A small toy motor drives a crown wheel at 3:1, and this pinion sits on the motor's shaft. The wheel has 24 face teeth, module 0.5, 20 degrees. Its axis crosses the pinion's at a right angle.

Along the pinion's axis, measured from that crossing:
- the 2.0 mm motor shaft ends at 2.3 mm
- the motor's nose begins at 9.7 mm
- the crown's teeth lie from 5.6 to 6.5 mm
- its hub reaches 2.1 mm

The crown's tooth tips stand 1.7 mm from the pinion's axis, and their roots 2.7 mm. The load is 0.5 mN m at 7,000 rpm, and 0.84 mN m when the clutch further on slips. The pinion must hold on a plain round shaft. It runs in grease. 100,000 a year.

The ratio sets eight teeth, which is few. I shift them outward by 0.35 module so that the roots stay thick. At full height such teeth would end in points about 0.05 mm wide, so I stop them at a radius of 2.55 mm, where the tips are still 0.28 mm wide. That leaves 0.15 mm to the crown's roots, and the pinion's own roots clear the crown's tips by the same.

The crown uses less than 1 mm of tooth length. The pinion is still 4.4 mm long, because the length is what grips the shaft. It spans from about 3.9 to 8.3 mm, clear of hub and nose. The bore is 1.94 mm for a press fit on 2.0 mm, with a lead-in at the motor's end. The wall under the roots, which are flat, is 0.56 mm.

Moulded acetal runs quietly at this speed, and it stretches over the shaft where a brittle plastic could split.

The part in build123d (millimetres):

```python
"""Motor pinion. z = 0 is its end toward the crown's axis, 3.9 mm from the crossing, and z runs toward the motor.

MOTOR_PINION_Z counts from the floor under the toy, where the crossing lies at 109.7.
"""

import math
from build123d import *

def toward(start, distance, angle):
    return (start[0] + distance * math.cos(math.radians(angle)), start[1] + distance * math.sin(math.radians(angle)))


LEAD_IN = 0.3
MODULE = 0.5
SHIFT = 0.35
BACKLASH = 0.1
PRESSURE = 20
MOTOR_TEETH = 8
SHAFT = (2, 17)
PRESS = 0.06
MOTOR_PINION_Z = (113.6, 118)


def outline(corners, grow=0.0, height=0.0):
    """A closed wire through corners (u, v) or (u, v, radius), grown all round."""
    points = [Vector(*c[:2], height) for c in corners]
    sense = math.copysign(1, sum(a.cross(b).Z for a, b in zip(points, points[1:] + points[:1])))
    bends = []
    for k, corner in enumerate(corners):
        a, b = (points[k] - points[k - 1]).normalized(), (points[(k + 1) % len(points)] - points[k]).normalized()
        turn = math.atan2(a.cross(b).Z, a.dot(b))
        tip = points[k] + (a + b).cross(Vector(0, 0, sense)) * (grow / (1 + a.dot(b)))
        radius = max(corner[2] + grow * sense * math.copysign(1, turn), 0.1) if len(corner) > 2 else 0
        leg = radius * math.tan(abs(turn) / 2)
        bends.append((tip - a * leg, tip + (b - a).normalized() * radius * (1 / math.cos(turn / 2) - 1), tip + b * leg, radius))
    edges = []
    for before, (start, middle, end, radius) in zip(bends[-1:] + bends, bends):
        edges += [Edge.make_line(before[2], start)] + ([Edge.make_three_point_arc(start, middle, end)] if radius else [])
    return Wire(edges)


def turned(profile, origin=(0, 0, 0), axis=(0, 0, 1), across=(1, 0, 0), angle=360):
    """A body of revolution from points (radius, place along the axis) or (radius, place, corner radius)."""
    plane = Plane(origin, x_dir=across, z_dir=Vector(across).cross(Vector(axis)))
    return Solid.revolve(Face(plane * outline(profile)), angle, Axis(origin, axis))


def spot(at, plane, side, level=0.0):
    """A place on a plane, or level above it: z points to that side of the plane."""
    return Location(Plane(plane.from_local_coords((*at, level)), x_dir=plane.x_dir, z_dir=plane.z_dir * side))


def pin_hole(d, at, plane, mouth, end, draft=0.0):
    """A hole with a lead-in at its mouth; it is d across at its end."""
    deep = abs(end - mouth)
    r = d / 2 + (deep - LEAD_IN) * math.tan(math.radians(draft))
    profile = [(0, -0.05), (r + LEAD_IN + 0.05, -0.05), (r, LEAD_IN), (d / 2, deep), (0, deep)]
    return spot(at, plane, math.copysign(1, end - mouth), mouth) * turned(profile)


def gear_outline(teeth):
    """Involute teeth, the first on +x. Pinions are shifted out and wheels in, so that the centre distances stay standard."""
    shift, angle, pitch = SHIFT * (1 if teeth < 17 else -1), math.radians(PRESSURE), MODULE * teeth / 2
    base, root = pitch * math.cos(angle), pitch + MODULE * (shift - 1.25)
    tip = pitch + MODULE * min(1 + shift, 1.1 if teeth == MOTOR_TEETH else 1.3)
    thickness = MODULE * (math.pi / 2 + 2 * shift * math.tan(angle)) - BACKLASH / 2

    def flank(r, k, way):
        lean = math.acos(min(base / r, 1))
        return toward((0, 0), r,
                      360 * k / teeth + way * math.degrees(thickness / 2 / pitch + math.tan(angle) - angle - math.tan(lean) + lean))

    edges, low = [], max(root, base)
    for k in range(teeth):
        for way in (-1, 1):
            edges.append(Edge.make_three_point_arc(*(flank(r, k, way) for r in (low, (low + tip) / 2, tip))))
            if low > root:
                edges.append(Edge.make_line(flank(root, k, way), flank(low, k, way)))
        edges += [Edge.make_line(flank(tip, k, -1), flank(tip, k, 1)), Edge.make_line(flank(root, k, 1), flank(root, k + 1, -1))]
    return Face(Wire(edges))


def spur(teeth, z0, z1):
    return Solid.extrude(Pos(0, 0, z0) * gear_outline(teeth), (0, 0, z1 - z0))


def pressed_bore(mouth, way=1):
    return pin_hole(SHAFT[0] - PRESS, (0, 0), Plane.XY, mouth, mouth + way * 20)


length = MOTOR_PINION_Z[1] - MOTOR_PINION_Z[0]
with BuildPart() as pinion:
    add(spur(MOTOR_TEETH, 0, length))
    add(pressed_bore(length, -1), mode=Mode.SUBTRACT)

result = pinion.part
```
